The grey muzzle of a toy cow is a piece of its own, so that its colour needs no paint. Datum: top of the neck, on the head's axis; −y forward, z up; mm.

- Its back meets the face on a cylinder along x, radius 31, about y −42, z 6. Outside it continues the head's rounded skin, there up to 47 wide, reaching no further forward than y −28.
- The face has two sockets, 4.7 across and 1 deep, with their floors at y −13, at x ±11, z 14. Screws of 2.2 × 6.5 come from inside the head through 2 mm of plastic.
- A black nose comes in from behind: a hexagon 9.4 wide, 7 at its flats and 5 high, centred at z 16.3. Its flange, 1 wider all round, seats at y −22. The flange is 1 thick, and a post on the face, 6 across, ends behind it at y −21.
- No screw may show, and neither piece may come off at 90 N.
- 200,000 a year.

Grey ABS, injection moulded, gives a colour that can't be chewed off. The piece is the part of the head's skin that lies ahead of the joint cylinder, about 41 mm wide and 27 mm high, with a 1.6 mm wall.

Two 4.5 mm bosses run back from the skin into the face's sockets. They locate the muzzle, and the screws then only have to pull. The pilot holes are 6.6 mm deep and stop short of the front, so nothing shows. A screw enters by 6.5 − 2 = 4.5 mm.

Behind the nose's window the wall is filled out to a flat seat at y −22. The nose's flange lies against it, so that it can't be pulled through. The seat alone wouldn't let it lie flat: at the flange's top corners, x ±4.1, z 19.8, the sloping wall would stand about 0.5 mm behind the seat, so the nose would sit back and the muzzle wouldn't close over the face's post. The flange's outline, 0.2 mm larger all round, is therefore cut into the wall from y −21 to the seat; about 1.1 mm of wall stays there. The window clears the nose by 0.1 mm, and a 0.3 mm chamfer leads it in.

The part in build123d (millimetres):

```python
"""Muzzle."""

import math
from bisect import bisect
from functools import cache
from build123d import *

WALL = 1.6
DRAFT = 1
PILOT_DRAFT = 0.8
LEAD_IN = 0.3  # chamfer on the bosses' tips and the nose's window
HEAD_FLOOR = 2
NECK_PLAY = 0.1
SMALL_PILOT = 1.75
SMALL_BOSS_D = 4.5
MUZZLE_PILOT = 6.6
HEAD = ((0, 10, 9.6, 9.6), (2, 15, 13.4, 13), (5, 19.4, 17.8, 16.8), (9, 22.4, 22, 20.2), (14, 23.6, 24.7, 22.4), (18, 23.3, 24.6, 23.2), (22.5, 22.1, 22.1, 23.1),
        (27, 20.7, 19.9, 22.7), (31, 19.9, 19.2, 22.3), (35, 19.1, 18.8, 21.5), (39, 17.7, 17.8, 20), (43, 15.4, 15.9, 17.3), (47, 11.9, 12.5, 13.1), (50, 7.3, 7.5, 7.7), (51.6, 1.8, 1.8, 1.8))  # z, half width, depth in front, depth behind
MUZZLE_Y, MUZZLE_Z, MUZZLE_R = -42, 6, 31  # the arc, seen from the side, along which the muzzle meets the face
MUZZLE_SCREW_X = 11
MUZZLE_SCREW_Z = 14
MUZZLE_BOSS_Y = -13
NOSE_Z = 16.3
NOSE_W = 9.4
NOSE_FLAT = 7
NOSE_H = 5
NOSE_SEAT = -22
NOSE_FLANGE = 1
FRONT = -1
AHEAD = (0, -1, 0)
FAR = 60  # beyond every wall


@cache
def contour(rows, column, inset):
    """Points (size, z) close together on the curve through one column of the rows, moved inward by inset."""
    curve = Edge.make_spline([(row[column], row[0]) for row in rows])
    spots = [(curve @ (k / 300), curve % (k / 300)) for k in range(301)]
    return [(p.X - inset * t.Y, p.Y + inset * t.X) for p, t in spots]


def size_at(points, z):
    k = min(max(bisect([p[1] for p in points], z), 1), len(points) - 1)
    (a, za), (b, zb) = points[k - 1], points[k]
    return a + (b - a) * (z - za) / (zb - za)


@cache
def levels(rows, inset, count=30):
    """The rows at even steps along the outline at y = 0, moved inward by inset."""
    curves = [contour(rows, column, inset) for column in (1, 2, 3)]
    low, high = max(rows[0][0] + inset, *(c[0][1] for c in curves)), min(rows[-1][0] - inset, *(c[-1][1] for c in curves))
    heights = [z for _, z in curves[0] if low < z < high]
    heights = [low, *(heights[round(k * (len(heights) - 1) / count)] for k in range(1, count)), high]
    return [(z, *(size_at(c, z) for c in curves)) for z in heights]


def half_oval(z, half, depth, side, y):
    turns = [k * math.pi / 12 for k in range(13)]
    reach = side * depth - y
    points = [(half * math.cos(t), y + reach * math.sin(t), z) for t in turns]
    return Edge.make_spline(points, [(0, reach, 0), (0, -reach, 0)], parameters=turns, scale=False)


@cache
def skin(rows, inset, side, y=0.0):
    """The front or rear half of a sculpted solid, from the plane at y."""
    sections = []
    for z, half, front, rear in levels(rows, inset):
        arc = half_oval(z, half, front if side == FRONT else rear, side, y)
        sections.append(Wire([arc, Edge.make_line(arc @ 1, arc @ 0)]))
    return Solid.make_loft(sections)


def across(y):
    """The sketch plane at y: x to the right, z up, seen from the front."""
    return Plane.XZ.offset(-y)


@cache
def gable(z, fall):
    """All that lies under a roof with its ridge at y = 0 and height z; fall is its draft, and negative where it rises."""
    eaves = z - FAR * math.tan(math.radians(fall))
    with BuildPart() as under:
        with BuildSketch(Plane.YZ):
            Polygon((0, z), (-FAR, eaves), (-FAR, -FAR), (FAR, -FAR), (FAR, eaves), align=None)
        extrude(amount=FAR, both=True)
    return under.part


@cache
def head_half(inset, side, y=0.0):
    return skin(HEAD, inset, side, y) - gable(inset * HEAD_FLOOR / WALL + NECK_PLAY, -DRAFT)


def peg(x, z, tip, root, d, draft=DRAFT):
    """A drafted round along y, d across at its tip."""
    long = abs(root - tip)
    return Solid.make_cone(d / 2, d / 2 + long * math.tan(math.radians(draft)), long, Plane((x, tip, z), z_dir=(0, root - tip, 0)))


def pilot(mouth, way, d, deep):
    """The drafted hole in a screw boss, d across half way down, with its lead-in."""
    plane, lean = Plane(mouth, z_dir=way), deep / 2 * math.tan(math.radians(PILOT_DRAFT))
    return Solid.make_cone(d / 2 + lean, d / 2 - lean, deep, plane) + Solid.make_cone(d / 2 + 0.35, d / 2, 0.35, plane)


def boss(x, y, z, d):
    """A screw boss that looks to the rear, with a lead-in round its tip."""
    return peg(x, z, y - LEAD_IN, -FAR, d) + peg(x, z, y, y - LEAD_IN, d - 2 * LEAD_IN, 45)


def muzzle_side(grow):
    """The room in front of the muzzle's joint."""
    return Solid.make_cylinder(MUZZLE_R + grow, 2 * FAR, Plane((-FAR, MUZZLE_Y, MUZZLE_Z), x_dir=(0, -1, 0), z_dir=(1, 0, 0)))


def nose_outline(grow):
    w, flat, h = NOSE_W / 2 + 1.1 * grow, NOSE_FLAT / 2 + 0.6 * grow, NOSE_H / 2 + grow
    with BuildSketch() as outline:
        with Locations((0, NOSE_Z)):
            Polygon((w, 0), (flat, h), (-flat, h), (-w, 0), (-flat, -h), (flat, -h), align=None)
    return outline.sketch


MUZZLE_SCREWS = tuple((way * MUZZLE_SCREW_X, MUZZLE_BOSS_Y, MUZZLE_SCREW_Z) for way in (1, -1))

with BuildPart() as room:
    add(head_half(WALL, FRONT, 1.0))
    for x, y, z in MUZZLE_SCREWS:
        add(boss(x, y, z, SMALL_BOSS_D), mode=Mode.SUBTRACT)
    with BuildSketch(across(NOSE_SEAT)):  # seat of the nose
        add(nose_outline(NOSE_FLANGE))
    extrude(amount=5, mode=Mode.SUBTRACT)
with BuildPart() as muzzle:
    add(head_half(0, FRONT))
    add(muzzle_side(0), mode=Mode.INTERSECT)
    add(room.part, mode=Mode.SUBTRACT)
    with BuildSketch(across(NOSE_SEAT + 1)):  # room for the nose's flange in the sloping wall
        add(nose_outline(NOSE_FLANGE + 0.2))
    extrude(amount=1, taper=DRAFT, mode=Mode.SUBTRACT)
    with BuildSketch(across(NOSE_SEAT + 1)):
        add(nose_outline(0.1))
    extrude(amount=6, taper=DRAFT, mode=Mode.SUBTRACT)
    with BuildSketch(across(NOSE_SEAT)):  # lead-in
        add(nose_outline(0.1 + LEAD_IN))
    extrude(amount=2 * LEAD_IN, taper=45, mode=Mode.SUBTRACT)
    for x, y, z in MUZZLE_SCREWS:
        add(pilot((x, y, z), AHEAD, SMALL_PILOT, MUZZLE_PILOT), mode=Mode.SUBTRACT)

result = muzzle.part
```
